This is the leg-side half of a cable plug on the right thigh of a powered exoskeleton, 2,000 a year, handled daily and used in rain. From the contact block's centreline at the plug's mating edge and underside, with u toward the knee, v rearward and w away from the leg, it carries a contact block 16 mm wide, 23 mm long and 5.6 mm high whose base is glued to the lid at w = 1.5, and a 7 mm cable that enters from u = -23 along v = 19, w = 5.7; a crimped flange 11 mm wide and 8 mm high at u = -17 must take a 100 N pull. The upper shell meets it at w = 1.5, where it is glued on, and is held by an ST2.2 × 6.5 screw at (-16.5, 8) with its head at w = 7.7, and a fixed shelf just below, from u = -9 to 14 and 17 mm deep, should take side tugs off the contacts.

Daily plugging and a 100 N pull ask for a stiff, strong plastic, so the lid is moulded in glass-filled PA6. It is a 1.5 mm plate whose features all stand straight up or down, so the mould needs no slides.

The cable's pull ends at a rib 2 mm thick at u = -19 to -17. It rises to the cable's middle and has a half-round seat. The crimped flange bears on its inner face, so the pull goes into the plug's body and not into the solder.

Two low cheeks hold the contact block sideways with 0.1 mm of play at each side. The glue under it keeps it from sliding back when the plug is pushed in. A 4.6 mm boss takes the screw and stops 1.5 mm below its head, which leaves room for the shell's wall.

Underneath, two runners 1.8 mm wide straddle the fixed shelf with 0.1 mm of play. They guide the plug in, and when the cable is tugged along the leg they push on the shelf and so spare the contacts.

The part in CadQuery (millimetres):

```python
"""Right plug lid.

The origin lies on the knee axis, not at the brief's datum: x = u - 213, y = -(v + 19), z = w + 9.3.
The lid is drawn for the left leg, where y = v + 19, and mirrored at the end.
"""

import math
import cadquery as cq

THIN_WALL = 1.5
DRAFT = math.tan(math.radians(1))
SMALL_PILOT = 1.7
SMALL_BOSS_D = 4.6
PLUG_PLAN = [(-236, 19, 2.4), (-194, 19, 2.4), (-194, 37, 4), (-198, 45.5, 3), (-212, 47.5, 8), (-236, 46, 2.4)]
PLUG_Z = 9.3
PLUG_SEAM = 10.8
PLUG_SCREW_AT = (-229.5, 27)
PLUG_SCREW_SEAT = 17
POLES_X = -213
POLES_W = 16
SHELF_X = (-222, -199)
SHELF_TOP = PLUG_Z - 0.15
RUNNER_Y, RUNNER_W, RUNNER_PLAY = (19.8, 33), 1.8, 0.1  # ribs under the plug that straddle the shelf
CABLE_D, CABLE_Y, CABLE_Z = 7, 38, 15
BOOT_LEN = 11
CRADLE_X, CRADLE_Y = (-232, -230), (32.3, 44)  # ribs of shell and lid that the cable's anchor bears on


def oblong(x0, x1, y0, y1, r):
    return [(x0, y0, r), (x1, y0, r), (x1, y1, r), (x0, y1, r)]


def inset(corners, by):
    """The outline with its sides moved inward."""
    out = []
    for k, (x, y, r) in enumerate(corners):
        p = cq.Vector(x, y)
        a = (p - cq.Vector(*corners[k - 1][:2])).normalized()
        b = (cq.Vector(*corners[(k + 1) % len(corners)][:2]) - p).normalized()
        p = p + (b - a) * (by / a.cross(b).z)
        out.append((p.x, p.y, max(r - by, 0.5)))
    return out


def rim(corners, z=0):
    """The outline as a wire at height z."""
    arcs = []
    for k, (x, y, r) in enumerate(corners):
        p = cq.Vector(x, y, z)
        a = (cq.Vector(*corners[k - 1][:2], z) - p).normalized()
        b = (cq.Vector(*corners[(k + 1) % len(corners)][:2], z) - p).normalized()
        half = math.acos(a.dot(b)) / 2
        arcs.append((
            p + a * (r / math.tan(half)),
            p + (a + b).normalized() * (r / math.sin(half) - r),
            p + b * (r / math.tan(half)),
        ))
    edges = []
    for k, arc in enumerate(arcs):
        edges += [cq.Edge.makeLine(arcs[k - 1][2], arc[0]), cq.Edge.makeThreePointArc(*arc)]
    return cq.Wire.assembleEdges(edges)


def drafted(corners, *levels):
    """A solid through the outline at levels (z, inset)."""
    return cq.Workplane(obj=cq.Solid.makeLoft([rim(inset(corners, by), z) for z, by in levels], True))


def tapered(corners, z0, z1, slope=DRAFT):
    """The outline at z0, narrowing toward z1."""
    return drafted(corners, *sorted([(z0, 0), (z1, abs(z1 - z0) * slope)]))


def post(at, d, z0, z1, slope=DRAFT / 2):
    """A boss or core pin, d across at z0, that widens toward z1."""
    height = abs(z1 - z0)
    return cq.Workplane(obj=cq.Solid.makeCone(
        d / 2, d / 2 + height * slope, height, cq.Vector(*at, z0), cq.Vector(0, 0, z1 - z0)
    ))


def cradle(root):
    """A rib from shell or lid to the cable's middle, with a half-round seat."""
    seat = (
        cq.Workplane("YZ", origin=(CRADLE_X[0], CABLE_Y, CABLE_Z))
        .circle(CABLE_D / 2)
        .extrude(BOOT_LEN / 2, both=True)
    )
    return tapered(oblong(*CRADLE_X, *CRADLE_Y, 0.5), root, CABLE_Z, DRAFT / 2).cut(seat)


def make_plug_lid_left():
    lid = (
        drafted(PLUG_PLAN, (PLUG_Z, 0.5), (PLUG_Z + 0.5, 0.05), (PLUG_SEAM, 0))
        .union(post(PLUG_SCREW_AT, SMALL_BOSS_D, PLUG_SCREW_SEAT - THIN_WALL, PLUG_SEAM, DRAFT))
        .cut(post(PLUG_SCREW_AT, SMALL_PILOT, PLUG_Z, PLUG_SCREW_SEAT))
    )
    for x in (POLES_X - POLES_W / 2 - 0.7, POLES_X + POLES_W / 2 + 0.7):  # cheeks for the contacts
        lid = lid.union(tapered(oblong(x - 0.6, x + 0.6, 22, 32, 0.55), PLUG_SEAM, PLUG_SEAM + 2.5))
    lid = lid.union(cradle(PLUG_SEAM))
    for edge, s in zip(SHELF_X, (-1, 1)):
        x0, x1 = sorted((edge + s * RUNNER_PLAY, edge + s * (RUNNER_PLAY + RUNNER_W)))
        lid = lid.union(tapered(oblong(x0, x1, *RUNNER_Y, 0.85), PLUG_Z, SHELF_TOP - THIN_WALL))
    return lid


result = make_plug_lid_left().mirror("XZ")
```
